A tilting camera head hangs by one side on a hollow shaft with an 8.03 seat and an 8.8 flange against x = 7.2, measured along the tilt axis from the pan axis; y runs rearward from the tilt axis. It holds a 16 × 16 camera centred on x = −2.8, whose 16 × 17 bracket bears at y = 1.4 on two 2 mm dowels and takes away 0.5 W, a board at y = 6.6 on screws 6.2 above and below the lens axis with parts back to 9.0, and a 15.6 motor ring from x = 7.85 to 10.25. Two 1 mm cables from the shaft, and the camera's flex at x = −11.7, run back to the board. A 21.8 × 19.3 lens surround with a ring before it fills the front 2.1 deep at its rim, its smaller bowl reaches back to y = −7.8, and a 0.6 cover of the surround's outline is bonded into the rear. Beside it a fixed 19 mm drum starts at x = 10.5, with a stop track 1.5 wide on radius 8.1, 2.1 deep and 220° long, for 90° of tilt each way; a turntable lies 17.3 below the axis, the free side is pushed with 10 N, and 100,000 are made a year.

The shell is housing, heat sink and half of the tilt joint. Die-cast A380 does all three; the seats are machined after casting.

It is 23.4 wide, 20.9 high and 23.8 long. Its corners sweep √(11.9² + 10.45²) = 15.8 and clear the turntable by 1.5. A bulkhead 1.2 thick, from y = 1.4 to 2.6, takes the bracket, the dowels and the sensor's heat, and posts behind it carry the board.

The right wall is 3.5 thick. The shaft is pressed into an 8.0 bore there, 1.8 long. A push at the far edge gives up to 10 × 24 = 240 N·mm on it; over the 1.5 that bears after the edge breaks, the pressure peaks near 6 × 240 / (8 × 1.5²) = 80 MPa.

A 19 mm boss blends into this wall, holds the motor ring and stops 0.25 from the drum. From it a lug, 0.9 thick and 40° long, reaches 1.9 into the track and leaves 180° of travel.

CAD program (CadQuery, mm):

```python
"""Head shell."""

import math
import cadquery as cq

DRAFT = 2  # on cored faces
STOCK = 0.3  # left on cast faces that are machined
LEAD = 0.3  # lead-in chamfer
EDGE = 0.15  # edge break
BOND = 0.02  # play of a bonded round seat
SLIP = 0.05  # play or draft of a short seat
SEAM = 0.1  # gap round an inset cover or a cast pilot
CLEARANCE = 1.8
POST_D = 3.6  # screw bosses, at their tips; the two here are 0.2 slimmer
TILT_MOTOR = (8.2, 13.2, 1.8, 15.6)
OVERHANG = 0.3
TILT_ROTOR_LEDGE = 0.6
TILT_SHAFT = (8, 8.8)
TILT_STACK_X = 8.15
TRACK_R = 8.1
TRACK_W = 1.5
TILT_LUG_R, TILT_LUG_X, TILT_LUG_HALF = 8.7, 12.4, 20  # the lug that runs in it is an arc of the boss's wall, milled on both sides
DRUM_D = 19
HEAD = (23.4, 20.9, 6.5, 70)  # width, height, corner radius, radius of the bowed sides
HEAD_LENGTH, LENS_X, BOSS_X = 23.8, -2.8, 10.25
FLARE_SIDE, FLARE_TOP, FLARE_SINK = 1.9, 0.7, 0.04  # how far the boss spreads onto the shell, and runs in under it
RIM = 0.7
RING_DEEP = 1.1
SURROUND_T = 1.0
REAR_T, REAR_LAND, BOND_LINE = 0.6, 1.0, 0.1  # the rear cover, the ledge that it is bonded on, and the adhesive
HEAD_WALL, SIDE_WALL_X, SIDE_WALL_Y, POCKET_X = 1.1, 5.4, (-9.0, -7.3), 7.2
BULKHEAD_Y, HEAD_SCREW_Z = (1.4, 2.6), 6.2
DOWELS = [(-4, 5.6), (3.5, -5.6)]
DOWEL = (2, 6)
HARNESS_WAY, SEAT_WAY, FLEX_WAY = (1.6, 4), (3.4, 8.8), (-11.0, 9.4)  # edge in x, and height, of the ways past bracket and bulkhead
HEAD_BOARD_Y = 6.6
FRONT, BACK = -HEAD_LENGTH / 2, HEAD_LENGTH / 2
REAR_WALL, REAR_DEEP = RIM + SEAM + REAR_LAND, REAR_T + BOND_LINE


def polar(radius, angle):
    return radius * math.cos(math.radians(angle)), radius * math.sin(math.radians(angle))


def lean(depth, angle=DRAFT):
    return depth * math.tan(math.radians(angle))


def cushion_arcs(size, inset=0):
    """A rounded rectangle with bowed sides as eight tangent arcs, anticlockwise: start, end and centre of each."""
    width, height, corner, bow = size[0] - 2 * inset, size[1] - 2 * inset, size[2] - inset, size[3] - inset
    side, top = cq.Vector(width / 2 - bow, 0), cq.Vector(0, height / 2 - bow)
    span = top - side
    centre = (side + top) * 0.5 + cq.Vector(-span.y, span.x).normalized() * math.sqrt((bow - corner) ** 2 - span.Length**2 / 4)
    a, b = (centre + (centre - hub).normalized() * corner for hub in (side, top))
    flip = lambda p, x, y: (p.x * x, p.y * y)
    points = [flip(a, 1, -1), flip(a, 1, 1), flip(b, 1, 1), flip(b, -1, 1), flip(a, -1, 1), flip(a, -1, -1), flip(b, -1, -1), flip(b, 1, -1)]
    centres = [flip(side, 1, 1), flip(centre, 1, 1), flip(top, 1, 1), flip(centre, -1, 1), flip(side, -1, 1), flip(centre, -1, -1), flip(top, 1, -1), flip(centre, 1, -1)]
    return list(zip(points, points[1:] + points[:1], centres))


def lens_plane(y):
    """Square to the lens axis, facing forward."""
    return cq.Plane(origin=(LENS_X, y, 0), xDir=(1, 0, 0), normal=(0, -1, 0))


def head_level(inset, y, size=HEAD):
    arcs = cushion_arcs(size, inset)
    outline = cq.Workplane(lens_plane(y)).moveTo(*arcs[0][0])
    for start, end, centre in arcs:
        outline = outline.radiusArc(end, -math.dist(start, centre))
    return outline.close()


def stop_arc(half):
    """The tilt stop's track or lug, half degrees to each side of the top; their round ends bed in each other."""
    first, last = 90 - half, 90 + half
    inner, outer = TRACK_R - TRACK_W / 2, TRACK_R + TRACK_W / 2
    tip = lambda angle, turn: (cq.Vector(*polar(TRACK_R, angle)) + cq.Vector(*polar(TRACK_W / 2, angle + turn))).toTuple()[:2]
    return (
        cq.Workplane("YZ", origin=(BOSS_X, 0, 0))
        .moveTo(*polar(outer, first))
        .threePointArc(polar(outer, 90), polar(outer, last))
        .threePointArc(tip(last, 90), polar(inner, last))
        .threePointArc(polar(inner, 90), polar(inner, first))
        .threePointArc(tip(first, -90), polar(outer, first))
        .close()
    )


def post(high, place, tip=POST_D):
    """A drafted boss that rises backward from this place."""
    return cq.Solid.makeCone(tip / 2 + lean(high, 1.5), tip / 2, high, cq.Vector(*place), cq.Vector(0, 1, 0))


HEAD_SCREWS = [(0, HEAD_SCREW_Z), (0, -HEAD_SCREW_Z)]  # about the lens axis


def head_side(y, z):
    """The point of the shell's right side at this place, and its outward normal."""
    (_, end, side), (_, _, corner) = cushion_arcs(HEAD)[:2]
    centre, radius = (side, HEAD[3]) if abs(z) <= end[1] else (corner, HEAD[2])
    rise = math.copysign(abs(z) - centre[1], z)
    run = math.sqrt(radius**2 - rise**2)
    return cq.Vector(LENS_X + centre[0] + run, y, z), cq.Vector(run / radius, 0, rise / radius)


def boss_flare(spokes=32, rings=7):
    """The blend from the round boss onto the shell: each spoke leaves the boss along its axis and lands along the shell."""
    angles = [90 + 360 * k / spokes for k in range(spokes)]
    ring = lambda points: cq.Wire.assembleEdges([cq.Edge.makeSpline(points, periodic=True, parameters=list(range(spokes + 1)))])
    skin = lambda wires, ruled=False: list(cq.Solid.makeLoft(wires, ruled).Faces())[0]  # the side comes before the ends

    def spoke(angle, t):
        across, up = polar(1, angle)
        rim = cq.Vector(BOSS_X, *polar(DRUM_D / 2, angle))
        landing, normal = head_side(*polar(DRUM_D / 2 + FLARE_SIDE * across**2 + FLARE_TOP * up**2, angle))
        knee = rim + cq.Vector((landing - rim).dot(normal) / normal.x, 0, 0)
        return rim * (1 - t) ** 2 + knee * (2 * t * (1 - t)) + (landing - normal * FLARE_SINK) * t**2

    outside = [ring([spoke(angle, k / (rings - 1)) for angle in angles]) for k in range(rings)]
    root = ring([cq.Vector(LENS_X, *polar(DRUM_D / 2, angle)) for angle in angles])
    faces = [cq.Face.makeFromWires(outside[0]), skin(outside), skin([outside[-1], root], True), cq.Face.makeFromWires(root)]
    return cq.Solid.makeSolid(cq.Shell.makeShell(faces))


machined = True

near, far = BULKHEAD_Y
seat, rotor_x = (TILT_MOTOR[3] + BOND) / 2, TILT_STACK_X - OVERHANG
shoulder, bore, right = seat - TILT_ROTOR_LEDGE, TILT_SHAFT[0] / 2, LENS_X + HEAD[0] / 2

shell = head_level(0, BACK).extrude(HEAD_LENGTH).faces("<Y or >Y").edges().fillet(EDGE)
shell = shell.union(cq.Workplane(obj=boss_flare()))

# tilt stop lug
lug = stop_arc(TILT_LUG_HALF).extrude(TILT_LUG_X - BOSS_X)
if machined:
    lug = lug.intersect(cq.Workplane("YZ", origin=(BOSS_X, 0, 0)).circle(TILT_LUG_R).extrude(TILT_LUG_X - BOSS_X))
shell = shell.union(lug)

# the rooms before and behind the bulkhead
front_room = [head_level(HEAD_WALL, FRONT).val(), head_level(HEAD_WALL + lean(near - FRONT, 1), near).val()]
rear_room = [head_level(REAR_WALL + lean(BACK - far, 1), far).val(), head_level(REAR_WALL, BACK).val()]
rooms = cq.Workplane(obj=cq.Solid.makeLoft(front_room, True)).union(cq.Workplane(obj=cq.Solid.makeLoft(rear_room, True)))
for edge, high in (HARNESS_WAY, SEAT_WAY):
    width = SIDE_WALL_X - edge - EDGE
    rooms = rooms.union(
        cq.Workplane(lens_plane(far))
        .center(edge - LENS_X + width / 2, 0)
        .rect(width, high)
        .extrude(far - near)
        .edges("|Y")
        .fillet(0.8)
    )
rooms = rooms.union(
    cq.Workplane(lens_plane(far)).center(FLEX_WAY[0] - LENS_X - 1.3 / 2, 0).slot2D(FLEX_WAY[1], 1.3, 90).extrude(far - near)
)
wall = [(right, SIDE_WALL_Y[0] - 0.9), (SIDE_WALL_X + lean(near - SIDE_WALL_Y[1], 1), SIDE_WALL_Y[1]), (SIDE_WALL_X, near), (SIDE_WALL_X, far),
        (SIDE_WALL_X + lean(BACK - far, 1), BACK), (right, BACK)]
rooms = rooms.cut(cq.Workplane("XY").polyline(wall).close().extrude(HEAD[1], both=True))  # the thick wall that holds the shaft
shell = shell.cut(rooms)

for _, z in HEAD_SCREWS:
    shell = shell.union(cq.Workplane(obj=post(HEAD_BOARD_Y - far, (LENS_X, far, z), POST_D - 0.2)))

if machined:
    pocket = [(SIDE_WALL_X - LEAD, 0), (SIDE_WALL_X - LEAD, bore), (POCKET_X - EDGE, bore), (POCKET_X, bore + EDGE), (POCKET_X, shoulder - SLIP),
              (rotor_x, shoulder), (rotor_x, seat), (TILT_LUG_X, seat), (TILT_LUG_X, 0)]
    shell = shell.cut(head_level(RIM, FRONT).extrude(-(RING_DEEP + SURROUND_T)))
    shell = shell.cut(head_level(RIM, BACK).extrude(REAR_DEEP))
    shell = shell.cut(cq.Workplane(lens_plane(near)).pushPoints(DOWELS).circle((DOWEL[0] + BOND) / 2).extrude(near - far))
    shell = shell.cut(cq.Workplane(lens_plane(HEAD_BOARD_Y)).pushPoints(HEAD_SCREWS).circle(CLEARANCE / 2).extrude(HEAD_BOARD_Y - near))
else:
    pocket = [(POCKET_X, 0), (POCKET_X, shoulder - SLIP), (rotor_x, shoulder), (rotor_x, seat - STOCK - lean(TILT_LUG_X - rotor_x)),
              (TILT_LUG_X, seat - STOCK), (TILT_LUG_X, 0)]
shell = shell.cut(cq.Workplane("XY").polyline(pocket).close().revolve(360, (0, 0, 0), (1, 0, 0)))

result = shell
```
